A robot's wrist pivots in a fork, and one cheek has a Ø64 hole, through which a Ø46 trunnion flange must first pass; afterwards the hole has to hold the pivot's bearing. With the cheek's outer face as zero, the 25 × 37 × 7 bearing lies from 7 mm inside up to the face, and a shim of 31 × 37, about 0.3 thick, must push its outer ring inward to preload it. The cheek has six M3 threads on a Ø70 circle, a Ø24 sleeve passes outward through the middle to a belt pulley 14 mm outside, and the bearing carries about 800 N at peak acceleration. The builder makes 800 robots a year, one of these in each.

What is needed is a bearing seat that can go in after the trunnion. A flanged bush turned from 6061 does that: its Ø63.94 spigot fills the cheek's hole for 8 mm, and its Ø76 flange takes the six screws.

The bearing's seat is Ø36.99, a light press, and is open toward the wrist. It ends 0.3 outside the cheek's face, at a shoulder of Ø33. Shim and outer ring bear on that shoulder, so tightening the flange pushes the ring inward, and the choice of shim sets the preload. The Ø33 bore leaves 4.5 mm round the sleeve.

At 800 N the seat sees 800 / (37 × 7) = 3 MPa, which aluminium bears easily. The flange is 4 mm thick; with 3 mm screw heads on it, 7 mm remain to the pulley.

The part in CadQuery (millimetres):

```python
"""Cheek plate. z runs outward along the pivot from the middle of the fork, and the cheek's outer face lies at z = 52."""

import cadquery as cq

LEAD_IN = 0.5
SLIP = 0.03
TIGHT = 0.01
CLEAR = {3: 3.4, 4: 4.5, 5: 5.5, 6: 6.6, 8: 9, 10: 11}
TRUNNION_BEARING_D = 37
SHIM_WIDTH = 0.3  # chosen at assembly, to preload the pivot's bearing
BAY_Y = 52
CHEEK_BORE, CHEEK_CIRCLE, CHEEK_FLANGE = 64, 70, 76
TRUNNION_BEARING_Y = 45

bottom, top = TRUNNION_BEARING_Y - 1, BAY_Y + 4
shoulder = BAY_Y + SHIM_WIDTH
spigot_r = CHEEK_BORE / 2 - SLIP
flange_r = CHEEK_FLANGE / 2
seat_r = (TRUNNION_BEARING_D - TIGHT) / 2
bore_r = 33 / 2

# The half section (radius, height), with its edges chamfered
section = [
    (seat_r + LEAD_IN, bottom),
    (spigot_r - LEAD_IN, bottom),
    (spigot_r, bottom + LEAD_IN),
    (spigot_r, BAY_Y),
    (flange_r - LEAD_IN, BAY_Y),
    (flange_r, BAY_Y + LEAD_IN),
    (flange_r, top - LEAD_IN),
    (flange_r - LEAD_IN, top),
    (bore_r + LEAD_IN, top),
    (bore_r, top - LEAD_IN),
    (bore_r, shoulder + LEAD_IN),
    (bore_r + LEAD_IN, shoulder),
    (seat_r, shoulder),
    (seat_r, bottom + LEAD_IN),
]

plate = cq.Workplane("XZ").polyline(section).close().revolve(360, (0, 0), (0, 1))

# Flange holes
plate = (
    plate.faces(">Z")
    .workplane(origin=(0, 0, 0))
    .polarArray(CHEEK_CIRCLE / 2, 0, 360, 6)
    .hole(CLEAR[3])
)

result = plate
```
